At the bottom of a robot's vertical ram, a removable foot carries the gripper. This part closes the ram's lower end and takes the foot. The ram is a welded steel tube, 165.1 mm in x by 127 mm in y. The foot's top is 133 by 222 mm, with its axis as datum; the ram's axis lies at x = 14.5 mm. The foot offers M10 threads at (±40, ±88) mm and 8 mm dowels at (0, ±88). A 7 mm cable and an 8 mm hose pass down the foot's axis. A hard stop pulls with 3 kN. With the 150 kg load centred at the gripper's face, 355 mm below the joint, it also adds 350 Nm from motion in y and 260 Nm from motion in x. The joint must be square to the guides on the ram. Forty are made a year.

The flange has to reach past the ram in y, because the foot's screws lie 88 mm from the axis and the tube ends at 63.5 mm. It is 196 by 222 mm, centred on the ram, while its holes are centred on the foot.

I use S235 plate, plasma-cut and welded to the ram. After stress relief, the lower face is milled to leave 12.7 mm, in one set-up with the guide seats, which makes it square to them. The four 11 mm holes take M10 screws from above; their heads stand 16 mm clear of the tube, so a key reaches them. Pull and both side moments together put 0.75 + 0.99 + 1.63 = 3.4 kN on the worst screw, and each 100 mm that a gripper holds the load lower adds 0.7 kN; an M10 screw carries that easily.

Two reamed 8 mm holes, 176 mm apart, bring the foot back to the same place. A 50 mm hole passes cable and hose, and vents the tube in the furnace.

The model, in FreeCAD:

```python
"""Ram flange."""

import FreeCAD as App
import Part
from FreeCAD import Vector

BOTH = (-1, 1)
CLEAR = {5: 5.5, 6: 6.6, 8: 9, 10: 11, 12: 13.5, 16: 17.5, 20: 22}
MEDIUM = 12.7
HEAD_CORNER = 12
PLATE_GAP = 43
PLATE_T = 25
BRIDGE_FACE = 953
CARRIAGE_BACK = BRIDGE_FACE - PLATE_GAP
CARRIAGE_FACE = CARRIAGE_BACK - PLATE_T
RAM_W = 165.1
RAM_FACE = CARRIAGE_FACE - PLATE_GAP
RAM_X = RAM_FACE - RAM_W / 2
FOOT_X = 745
FOOT_HOLES, FOOT_DOWELS, FOOT_WAY = [(40 * i, 88 * j) for i in BOTH for j in BOTH], [(0, 88 * j) for j in BOTH], 50
RAM_FLANGE = (196, 222)


def holes(points, d, depth):
    return [Part.makeCylinder(d / 2, depth, Vector(x, y, 0)) for x, y in points]


width, length = RAM_FLANGE
flange = Part.makeBox(width, length, MEDIUM, Vector(RAM_X - FOOT_X - width / 2, -length / 2, 0))
corners = [e for e in flange.Edges if abs(e.CenterOfMass.z - MEDIUM / 2) < 1e-6]
flange = flange.makeFillet(HEAD_CORNER, corners)
flange = flange.cut(Part.makeCylinder(FOOT_WAY / 2, MEDIUM))
flange = flange.cut(holes(FOOT_HOLES, CLEAR[10], MEDIUM))
flange = flange.cut(holes(FOOT_DOWELS, 8, MEDIUM))

result = flange
Part.show(result)
```
